This is the outlet half of a pressure independent valve for fan coils. It holds the control seat and clamps the regulator's diaphragm against the lower body. The datum is the centre of the joint face; heights run up the neck, x away from the outlet.

- Outlet: G3/4 external thread with a flat end. Its axis rises from the datum at 30° to the joint face; its end lies 35.5 mm along it.
- Bonnet: shoulder at 33 mm, O-ring in a 20.2 mm bore, then M20 x 1 from 29.1 to 21 mm.
- Control cone: 45° bevel, closing a 6 mm seat at 10.2 mm.
- Diaphragm: bead 36 mm in mean diameter, 2.0 mm high, squeezed 20%. Its hub, 15 mm wide at the foot and 11.5 mm at the top, stops at 6.5 mm and must not seal there. Water reaches the seat through the hub's 5.8 mm bore; within 8 mm the hub's end lies 0.2 mm lower.
- Lower body: four M4 screws on a 32 mm square, 2 mm dowels at (11.5, -18) and (-11.5, 18), and a 1.6 mm sensing passage at x = -23.5, sealed at the joint by a 3.5 x 1 mm O-ring in this body.
- Water or glycol, 150 l/h, tested at 24 bar.
- 100,000 a year.

The body must hold 24 bar and join a neck to a port that leans 30° from the joint face. I hot forge it in brass CW617N, because a sand casting risks pores and 100,000 a year pay for the dies. These part on the plane of symmetry, so the flange has 3° of draft and the main roots are blended by 2 mm. The joint face is turned first and is the datum for the other cuts.

One straight 8 mm drilling, square to the neck at 15 mm, enters through the port's 18.5 mm mouth and reaches the chamber above the seat, so no plug is needed.

The neck is 24.2 mm across, which leaves 2.0 mm round the seal bore: 2.4 × 10.1 / 2.0 = 12 MPa on test. The bead groove is 1.6 mm deep for the 20% squeeze. Pressure inside its 19.25 mm outer radius gives 2,800 N, or 700 N per screw.

Two shallow pockets in the ceiling let water past the hub at its stop. Two blank bosses stand on the side away from the outlet.

The model, in build123d:

```python
"""Upper body."""

from functools import cache
from math import radians, sqrt, tan
from build123d import *

TILT, NECK_X, LENGTH, PIPE_Z = 30, 3, 65, 25
PORT_D = 26.44
PORT_CHAMFER = 1.2
PORT_BORE, PORT_DEPTH, PORT_CONE = 18.5, 7, 20
PORT_BOSS_R, PORT_BOSS_L = 14.5, 5.3
FLANGE, FLANGE_END, FLANGE_CORNER = 20.5, 20.3, 4.5  # half widths across and along the pipe
DRAFT, BLEND, SMALL_BLEND, EDGE = 3, 2, 1.5, 0.8
ARM_R, EAR_X, EAR_D, EAR_L = 9.5, -23.5, 7.5, 8
SCREW_D = 4
SCREW_SQUARE = 32
SCREW_TAPPED = 8.6
PASSAGE_D, PASSAGE_Z, PASSAGE_END, SENSE_D, ROOM_R = 8, 15, 4.5, 1.6, 16
DOWEL_D = 2
DOWEL_X = 11.5
DOWEL_Y = 18
DOWEL_SEAT = 3.6
NECK_R, NECK_Z, OUTLET_ARM_Z, OUTLET_ARM_L = 12.1, 33, 14, 28.5
EAVES_Z, ROOF, HIP = 4.8, 25, 12
PAD_Y, PAD_W, PAD_Z, PAD_DRAFT = 12.8, 14.5, 18.5, 7
BOSS_D, BOSS_AT, DOME_D, DOME_AT = 15.5, (16, 11.5, 15.5), 22.5, (12.5, 0, 12.5)
NECK_THREAD, NECK_PITCH, NECK_TAPPED, NECK_SEAL_D, NECK_SEAL_L = 20, 1, 13.5, 20.2, 4.2
SEAT_D, SEAT_Z, SEAT_BEVEL, CEILING_Z = 6, 10.2, 0.3, 6.5
BEAD_R, BEAD_GROOVE_W, BEAD_GROOVE_H = 18, 2.5, 1.6
SENSE_SEAL_D, SENSE_SEAL_H = 5.6, 0.75
POCKET_D, ROOF_Z, VENT_D, VENT_Y, VENT_H = 16, 3.5, 4, 5.4, 1.2
ENGRAVED = 0.3
WEB_T = 0.8
PLATE_D = 22.4
LEAD_IN = 0.3
SEAL_CONE = 20
SEAL_LEAD = 1.2
VALVE = Pos(NECK_X, 0, PIPE_Z) * Rot(0, -TILT, 0)
PIPE = VALVE.inverse() * Pos(0, 0, PIPE_Z)
OUTLET, INLET = (Plane(PIPE * Plane((side * LENGTH / 2, 0, 0), (0, 0, 1), (side, 0, 0)).location) for side in (-1, 1))
SCREWS = [(x * SCREW_SQUARE / 2, y * SCREW_SQUARE / 2) for x, y in ((-1, -1), (1, -1), (1, 1), (-1, 1))]
DOWELS = [(side * DOWEL_X, -side * DOWEL_Y) for side in (-1, 1)]


def slope(degrees):
    return tan(radians(degrees))


def land(d, z0, z1, first=0, last=0):
    """Corners of a diameter from z0 up to z1 with its chamfers, which are negative in a bore."""
    r = d / 2
    return [(r - first, z0)] * bool(first) + [(r, z0 + abs(first)), (r, z1 - abs(last))] + [(r - last, z1)] * bool(last)


def mouth(d, z, length):
    """The outer corner of the cone that leads a seal into a bore which ends at z."""
    return d / 2 + abs(length) * slope(SEAL_CONE), z + length


PORT_INSIDE = [(0, -PORT_DEPTH - PORT_BORE / 2 * slope(PORT_CONE)), *land(PORT_BORE, -PORT_DEPTH, 0)]
PORT_OUTSIDE = land(PORT_D, -PORT_DEPTH, 0, last=PORT_CHAMFER)
UPPER_ROOM = [*land(2 * BEAD_R, 0, WEB_T), (ROOM_R + LEAD_IN, WEB_T), (PLATE_D / 2, ROOF_Z),  # its low roof backs the fold under reverse pressure
              *land(POCKET_D, ROOF_Z, CEILING_Z, -LEAD_IN)]
NECK_INSIDE = [*land(NECK_THREAD - NECK_PITCH, SEAT_Z + SEAT_BEVEL, NECK_Z - NECK_SEAL_L - 0.6),
               *land(NECK_SEAL_D, NECK_Z - NECK_SEAL_L, NECK_Z - SEAL_LEAD), mouth(NECK_SEAL_D, NECK_Z - SEAL_LEAD, SEAL_LEAD)]


def turned(corners, at=Plane.XY):
    """The solid of a closed profile about the z axis of a plane."""
    with BuildPart() as solid:
        with BuildSketch(Plane.XZ) as section:
            Polygon(*[corner[:2] for corner in corners], align=None)
            for r, z, radius in (corner for corner in corners if len(corner) == 3):
                fillet(section.vertices().sort_by_distance((r, z))[0], radius)
        revolve(axis=Axis.Z)
    return at * solid.part


def core(profile, at=Plane.XY):
    """The solid between an open profile and its axis."""
    ends = [(0, z) for r, z in (profile[-1], profile[0]) if r]
    return turned(profile + ends, at)


def ring(bore, outside, z0, z1):
    return turned(land(outside, z0, z1) + land(bore, z0, z1)[::-1])


def blend(body, feature, radius=BLEND):
    """Adds a feature to a forging, with a fillet all round its root."""
    before = body.part
    add(feature)
    fillet(new_edges(before, feature, combined=body.part), radius)


def flange_outline():
    """The flange as the front die forms it, running on past the parting."""
    with BuildSketch() as outline:
        wide = FLANGE_END + 2 * FLANGE * slope(DRAFT)
        Polygon((-FLANGE_END, -FLANGE), (FLANGE_END, -FLANGE), (wide, FLANGE), (-wide, FLANGE), align=None)
        fillet(outline.vertices().group_by(Axis.Y)[0], FLANGE_CORNER)
    return outline.sketch


def across(side, z):
    """The plane of an arm or passage that leaves the neck's axis toward a port."""
    return Plane((0, 0, z), (0, 0, 1), (side, 0, 0))


def arm(side, z, length):
    return turned([(0, 0), (ARM_R, 0), (ARM_R, length, 5), (0, length)], across(side, z))


def port_boss(port):
    back = PORT_BOSS_R / 2
    return turned([(0, 2), (PORT_BOSS_R, 2), (PORT_BOSS_R, -PORT_BOSS_L), (back, -PORT_BOSS_L - back), (0, -PORT_BOSS_L - back)], port)


def ear(z, height):
    """The lug that carries the sensing passage across the joint."""
    with BuildPart() as lug:
        with BuildSketch(Plane.XY.offset(z)):
            with Locations((EAR_X + EAR_L / 2, 0)):
                SlotCenterToCenter(EAR_L, EAR_D)
        extrude(amount=height)
    return lug.part


def machine_port(port):
    add(turned([*PORT_OUTSIDE, (0, 0), (0, PORT_DEPTH), (PORT_BOSS_R + 1, PORT_DEPTH), (PORT_BOSS_R + 1, -PORT_DEPTH)], port), mode=Mode.SUBTRACT)
    add(core(PORT_INSIDE, port), mode=Mode.SUBTRACT)


@cache
def upper_forging():
    """The upper body's forged form, running on past the faces that are machined."""
    with BuildPart() as pads:
        with BuildSketch(Plane.XZ.offset(PAD_Y)):
            with Locations((0, PAD_Z)):
                Rectangle(PAD_W, PAD_Z - 2, align=(Align.CENTER, Align.MAX))
        extrude(amount=-PAD_Y, taper=-PAD_DRAFT)
        fillet(pads.edges().filter_by_position(Axis.Y, -FLANGE, -1), SMALL_BLEND)
        mirror(about=Plane.XZ)
    with BuildPart() as flange:
        extrude(flange_outline(), 30, both=True)
        split(bisect_by=Plane((0, -FLANGE, EAVES_Z), z_dir=(0, -slope(ROOF), 1)), keep=Keep.BOTTOM)
        split(bisect_by=Plane((1 - FLANGE, -FLANGE, EAVES_Z), z_dir=(-slope(HIP), -slope(HIP), 1)), keep=Keep.BOTTOM)
        split(bisect_by=Plane.XY.offset(-4))
        roof, hip = flange.faces().filter_by(lambda face: face.normal_at().Z > 0.5)
        fillet([edge for edge in roof.edges() if edge in hip.edges()], 6)
        walls = flange.faces().filter_by(lambda face: abs(face.normal_at().Z) < 0.1 and face.normal_at().Y < 0.5).edges()
        fillet([edge for edge in flange.faces().filter_by(lambda face: face.normal_at().Z > 0.5).edges() if edge in walls], EDGE)
        split(bisect_by=Plane.XZ)
        mirror(about=Plane.XZ)
    with BuildPart() as dome:  # two blank test plug bosses, square to each other
        x, y, z = BOSS_AT
        with BuildSketch(Plane((x, -y, z), (-1, -sqrt(2), -1), (1, -sqrt(2), 1))):
            Circle(BOSS_D / 2)
        with BuildSketch(Plane(DOME_AT, (-1, 0, -1), (0, -1, 0))):
            Circle(DOME_D / 2)
        with BuildSketch(Plane((x, y, z), (-1, sqrt(2), -1), (-1, -sqrt(2), -1))):
            Circle(BOSS_D / 2)
        loft()
        fillet(dome.faces().filter_by(GeomType.PLANE).edges(), EDGE)
    with BuildPart() as arrows:
        with BuildSketch(Plane(PIPE * Pos(-19.5, -ARM_R - 1, 4.3) * Rot(90, 0, 0))):
            Polygon((0, 0), (2.5, -1.2), (2.5, -0.5), (6.5, -0.5), (6.5, 0.5), (2.5, 0.5), (2.5, 1.2), align=None)
        extrude(amount=-2.2, taper=2 * DRAFT)
        mirror(about=Plane.XZ)
        add(core(land(2 * (ARM_R - ENGRAVED), 0, LENGTH / 2), across(-1, OUTLET_ARM_Z)), mode=Mode.SUBTRACT)
    with BuildPart() as body:
        add(core(land(2 * NECK_R, 1.5, NECK_Z + 3), Plane.XY.rotated((0, 0, 180))))
        blend(body, arm(-1, OUTLET_ARM_Z, OUTLET_ARM_L))
        blend(body, pads.part)
        blend(body, flange.part)
        blend(body, ear(-4, 14))
        blend(body, port_boss(OUTLET))
        blend(body, dome.part, SMALL_BLEND)
        add(arrows.part, mode=Mode.SUBTRACT)
    return body.part


with BuildPart() as body:
    add(upper_forging())
    split(bisect_by=Plane.XY)
    split(bisect_by=Plane.XY.offset(NECK_Z), keep=Keep.BOTTOM)
    machine_port(OUTLET)
    add(core(UPPER_ROOM + land(SEAT_D, CEILING_Z, SEAT_Z + SEAT_BEVEL, last=-SEAT_BEVEL) + NECK_INSIDE), mode=Mode.SUBTRACT)
    add(core(land(NECK_THREAD, NECK_Z - NECK_TAPPED, NECK_Z)), mode=Mode.SUBTRACT)
    add(core(land(PASSAGE_D, PASSAGE_END, LENGTH / 2), across(-1, PASSAGE_Z)), mode=Mode.SUBTRACT)
    add(ring(2 * BEAD_R - BEAD_GROOVE_W, 2 * BEAD_R + BEAD_GROOVE_W, 0, BEAD_GROOVE_H), mode=Mode.SUBTRACT)
    with Locations(Plane((EAR_X, 0, 0), z_dir=(0, 0, -1))):
        CounterBoreHole(SENSE_D / 2, SENSE_SEAL_D / 2, SENSE_SEAL_H, PASSAGE_Z)
    with Locations((0, VENT_Y, CEILING_Z), (0, -VENT_Y, CEILING_Z)):  # they let the water past the diaphragm's hub at its stop
        Cylinder(VENT_D / 2, 2 * VENT_H, mode=Mode.SUBTRACT)
    with Locations(*SCREWS):
        Hole(SCREW_D / 2, SCREW_TAPPED)
    with Locations(*DOWELS):
        Hole(DOWEL_D / 2, DOWEL_SEAT)

result = body.part
```
